One finger focuses our binoculars by rolling a wheel on the hinge axis. You are designing the wheel's body, between a brass nut inside it and a rubber tyre outside.

From the wheel's mid-plane: the nut is 16 in diameter, knurled outside, and reaches 13.4 mm each way. The tyre covers from 9.5 mm in front to 11 mm behind, on a seat of 34 mm nominal diameter to which it is glued, and must not creep forward. Fixed hinge nuts face each other at 13.8 mm each way, and the binocular's bodies come within 21 mm of the axis. A user may force the wheel against its stop with 0.6 N m, all of which has to reach the nut. 50,000 a year; keep it light, since the instrument is short of mass.

Between a 16 mm nut and a 34 mm seat, a solid wheel would be 9 mm thick: heavy, slow to cool and prone to sink marks. So it is an ABS moulding with a hub, a rim and six spokes 2.5 mm thick. Hub and rim walls are about 2.2 and 2.5 mm, near enough the same for even cooling.

It is moulded directly round the nut, which saves a pressing or gluing step. At the nut's surface 0.6 N m is only 0.6 / 0.008 = 75 N, spread over a hub 21 mm long. ABS does not bond to brass, so it is the nut's knurl, drawn plain in the model, that carries this.

A flange 36.5 across and 1.5 thick stops the tyre at the front. Behind it the seat tapers from 34.2 to 33.8, so the tyre slides on from the back and the mould opens the same way. The wheel is 22 mm wide and stays 2.8 mm clear of each hinge nut.

The model, in CadQuery:

```python
"""Wheel. Spoked core about z = 0, with a flange in front of the tyre."""

import cadquery as cq

WHEEL_W, FLANGE_D, FLANGE_W, RIM_D, RIM_BORE, HUB_D, SPOKES = 22, 36.5, 1.5, 34, 29, 20.5, 6
NUT_D = 16


def profile(*points):
    """Half section of a round piece, from (radius, z) corners."""
    return cq.Workplane("XZ").polyline(points).close()


half, bore = WHEEL_W / 2, RIM_BORE / 2
rim = profile(
    (bore + 1.3, -half),
    (FLANGE_D / 2 - 0.4, -half),
    (FLANGE_D / 2, 0.4 - half),
    (FLANGE_D / 2, FLANGE_W - half),
    (RIM_D / 2 + 0.1, FLANGE_W - half),
    (RIM_D / 2 - 0.1, half),
    (bore + 0.2, half),
    (bore, FLANGE_W - half),
    (bore + 0.1, 1 - half),
).revolve(360, (0, 0, 0), (0, 1, 0))
hub = profile(
    (NUT_D / 2, 1 - half),
    (HUB_D / 2 - 0.05, 1 - half),
    (HUB_D / 2, FLANGE_W - half),
    (HUB_D / 2 - 0.2, half),
    (NUT_D / 2, half),
).revolve(360, (0, 0, 0), (0, 1, 0))
spokes = (
    cq.Workplane("XY")
    .workplane(offset=FLANGE_W - half)
    .polarArray((HUB_D + RIM_BORE) / 4, 90, 360, SPOKES)
    .rect(6, 2.5)
    .extrude(WHEEL_W - 2 * FLANGE_W, taper=1)
)

result = rim.union(spokes).union(hub)
```
